This conductor carries one phase, 1,250 A, through a busway section 2,600 mm long and may lose no more than 113 W. The joint fixes its ends as blades 150 mm high and 6 mm thick that slide between spring-tight contacts, in a plane 20 mm to one side of the clamped middle; from mid-length, the step must lie between 1,161 mm, where the bar leaves a sealed window, and 1,213 mm, where an insulator starts. At mid-length a ceramic key 37 mm long reaches 10 mm into each edge to hold the bar's weight when it stands upright, and 1 mm of wound insulation covers all but the last 65 mm, the key's seats included; 1,000 are made a year.

The blade's section runs right through, so one drawn bar does the job. At 897 mm², copper has 50 µΩ cold and about 65 µΩ hot, which loses 102 W before AC effects. Aluminium would lose about 168 W.

The bar is offset on the flat by 20 mm over 28 mm of length, with 12 mm centre-line radii. The bends finish at 1,212 mm, just short of the insulator. Edges are rounded to 2 mm so they do not cut the insulation.

The notches are 40 mm long and 12 mm deep, leaving 1 mm all round for insulation and a little play for the key. Their corners are rounded for winding. They leave 756 mm², or 1.65 A/mm². Both faces of each tip are bevelled 2 mm over 6 mm to lead into the contacts. The copper is tinned before it is wound.

CAD program (OpenSCAD, mm):

```openscad
// Outer bar.

$fn = 96;

LENGTH = 2600;  // over the bar ends
BAR_T = 6;
BAR_H = 150;
BAR_EDGE_R = 2;
BAR_BEND_R = 12;
BLADE_PITCH = 18;
BEVEL_L = 6;  // leads a blade into the joint
BEVEL_T = 2;
FAN_FROM = 1180;
FAN_TO = 1208;
WRAP_T = 1;  // ten layers of mica tape
STACK_PITCH = BAR_T + 2 * WRAP_T;
SPREAD = BLADE_PITCH - STACK_PITCH;
NOTCH_L = 40;  // deburred, and taped over like the rest of the bar
NOTCH_D = 12;
NOTCH_R = 4;
NOTCH_MOUTH_R = 2;  // the rounding runs out just clear of the bar's edge
RUN_OUT = 0.2;

eps = 0.01;

// Centre line of a bar whose two ends step out by spread, as [x, y, heading].
function bar_path(spread, length) =
    let (
        turn = atan2(spread, FAN_TO - FAN_FROM),
        tangent = BAR_BEND_R * tan(turn / 2),
        steps = ceil($fn * turn / 360),
        left = concat(
            [[-length / 2, spread, 0]],
            [for (i = [0 : steps]) let (a = turn * i / steps)
                [-FAN_TO - tangent + BAR_BEND_R * sin(a),
                 spread - BAR_BEND_R * (1 - cos(a)), -a]],
            [for (i = [steps : -1 : 0]) let (a = turn * i / steps)
                [-FAN_FROM + tangent - BAR_BEND_R * sin(a),
                 BAR_BEND_R * (1 - cos(a)), -a]]
        )
    )
    concat(left, [for (i = [len(left) - 1 : -1 : 0])
        [-left[i][0], left[i][1], -left[i][2]]]);

// Rounded cross-section, as [across the bar, up].
function bar_section() =
    let (steps = $fn / 8)
    [for (k = [0 : 3], i = [0 : steps])
        let (
            a = 90 * (k + i / steps),
            sx = k == 0 || k == 3 ? 1 : -1,
            sy = k < 2 ? 1 : -1
        )
        [sx * (BAR_T / 2 - BAR_EDGE_R) + BAR_EDGE_R * cos(a),
         sy * (BAR_H / 2 - BAR_EDGE_R) + BAR_EDGE_R * sin(a)]];

module sweep_bar(path, section) {
    n = len(path);
    m = len(section);
    polyhedron(
        points = [for (p = path, s = section)
            [p[0] - s[0] * sin(p[2]), p[1] + s[0] * cos(p[2]), s[1]]],
        faces = concat(
            [[for (j = [0 : m - 1]) j]],
            [for (i = [0 : n - 2], j = [0 : m - 1])
                [i * m + j, (i + 1) * m + j, (i + 1) * m + (j + 1) % m]],
            [for (i = [0 : n - 2], j = [0 : m - 1])
                [i * m + j, (i + 1) * m + (j + 1) % m, i * m + (j + 1) % m]],
            [[for (j = [m - 1 : -1 : 0]) (n - 1) * m + j]]
        ),
        convexity = 6
    );
}

module bevel() {
    polygon([
        [LENGTH / 2 + BEVEL_L * eps, BAR_T / 2 + BEVEL_T * eps],
        [LENGTH / 2 - BEVEL_L * (1 + eps), BAR_T / 2 + BEVEL_T * eps],
        [LENGTH / 2 + BEVEL_L * eps, BAR_T / 2 - BEVEL_T * (1 + eps)]
    ]);
}

module make_bar(spread) {
    difference() {
        sweep_bar(bar_path(spread, LENGTH), bar_section());
        for (mx = [0, 1], my = [0, 1])
            translate([0, spread, 0])
                mirror([mx, 0, 0])
                    mirror([0, my, 0])
                        linear_extrude(2 * BAR_H, center = true)
                            bevel();
    }
}

// What the two anchors' notches take out of a bar.
module notches() {
    edge = BAR_H / 2;
    for (m = [0, 1])
        mirror([0, m])
            offset(r = -NOTCH_MOUTH_R) offset(delta = NOTCH_MOUTH_R)
                union() {
                    translate([0, edge])
                        offset(r = NOTCH_R)
                            square([NOTCH_L - 2 * NOTCH_R, 2 * NOTCH_D - 2 * NOTCH_R], center = true);
                    translate([-NOTCH_L, edge + RUN_OUT])
                        square([2 * NOTCH_L, NOTCH_L]);
                }
}

spread = 2 * SPREAD;

difference() {
    make_bar(spread);
    rotate([90, 0, 0])
        linear_extrude(2 * STACK_PITCH, center = true)
            notches();
}
```
